Near each corner of a transformer tank, under the projecting rim, we need a hold for a rope sling or a transport lashing, 1,600 a year in all. From the corner where the rim's underside meets the tank's upright collar, the rim reaches 57 mm out, the collar is free for 57 mm down to the edge of a welded panel, and a cover bolt with a 24 mm washer sits 34 mm along the wall from the hold's middle. Past the rim's edge hangs the cover's drip edge, a 4 mm strip 5 mm further out that ends 1 mm below the rim's underside. The sling comes up round both over a guard and pulls upward with 6,900 N, a quarter of the filled unit's weight, and the place is outdoors and exposed to rain.

The rope needs a place under the rim that it can't slide out of sideways. I use a plate that hangs in the corner, with a closed eye 35 mm wide and 28 mm high. A slot open at the bottom would hold the sling, but a transport lashing pulls down to the vehicle's bed and would slip out of it. The upward part of the pull then presses the plate against the rim. The rope also leads outward round the rim's edge, and so pulls on the eye's outer side and the welds. The steel there is 14 mm wide and 12 mm thick, and its rounded inner edges leave it a section modulus of 316 mm³, where a square-edged bar has 392. Even if the whole 6,900 N pulled outward at the middle of the eye's height, this side would bend with at most 6,900 x 28 / 4 / 316 = 153 MPa, under the 235 at which S235 yields.

The plate is 12 mm thick. A 16 mm rope bears on the top of the eye with 6,900 / (16 x 12) = 36 MPa, little for steel, and a thinner plate would cut harder into the rope. For the same reason the eye's corners have 10 mm radii. The rope also turns up over the eye's edges on both faces of the plate, and a lashing turns down over them. Sharp edges could cut it, so these are rounded by 5 mm all round the eye.

The plate ends flush with the rim. Above the eye 10 mm of steel remain, and beside the collar 8 mm, of which the rounding leaves 3 mm flat for a fillet weld of that size on each face. These two welds alone would bear the whole 6,900 N outward with 6,900 / (2 x 52 x 2.1) = 32 MPa. A lashing at the eye's outer side pulls down 35 mm from the collar, and would also bend them with 6,900 x 35 / (2 x 2.1 x 52² / 6) = 128 MPa. Together that makes √(32² + 128²) = 132 MPa, under the 208 that a fillet weld in S235 may bear, and the welds to the rim take a share of it. The total height of 52 mm stays 5 mm clear of the panel's edge. The plate is lasered from S235, which welds to rim and collar, and the eye's edges are then ground to their radii.

The eye is wide enough to pass the spliced end of a 16 mm rope sling through, which is two ropes or 32 mm wide. The steel below the eye has the same section as that outside it, and bears 6,900 N downward from a lashing with at most 6,900 x 35 / 4 / 316 = 191 MPa, also under 235.

CAD program (build123d, mm):

```python
"""Tank hook. Its closed eye takes a lashing, or a rope sling with a guard over the rim's edge.
The origin is the corner under the rim: x leads out from the collar, y up and z along the wall."""

from build123d import *

COLLAR_T = 6
RIM_W = 63
RIM_OUT = RIM_W - COLLAR_T
HOOK_T = 12
HOOK_H = 52
HOOK_HORN = 14  # steel outside the eye and below it
HOOK_EYE_W = 35
HOOK_EYE_H = 28
HOOK_EYE_R = 10
HOOK_EDGE_R = 5  # where the rope turns over the eye's edges
EYE_RIGHT, EYE_LOW = RIM_OUT - HOOK_HORN, HOOK_HORN - HOOK_H
EYE_LEFT, EYE_TOP = EYE_RIGHT - HOOK_EYE_W, EYE_LOW + HOOK_EYE_H


def outline(points, plane=Plane.XY):
    """A closed sketch through (u, v) points; a third number rounds that corner."""
    with BuildSketch(plane) as s:
        Polygon(*[p[:2] for p in points], align=None)
        for u, v, radius in (p for p in points if len(p) == 3):
            fillet(s.vertices().sort_by_distance((u, v, 0))[0], radius)
    return s.sketch


with BuildPart() as p:
    extrude(outline([(0, 0), (0, -HOOK_H), (RIM_OUT, -HOOK_H, 4), (RIM_OUT, 0)]), HOOK_T, dir=(0, 0, 1))
    extrude(outline([(EYE_LEFT, EYE_LOW, HOOK_EYE_R), (EYE_RIGHT, EYE_LOW, HOOK_EYE_R), (EYE_RIGHT, EYE_TOP, HOOK_EYE_R),
                     (EYE_LEFT, EYE_TOP, HOOK_EYE_R)]), HOOK_T, dir=(0, 0, 1), mode=Mode.SUBTRACT)
    fillet([e for face in p.faces().filter_by(Axis.Z) for wire in face.inner_wires() for e in wire.edges()], HOOK_EDGE_R)

result = p.part
```
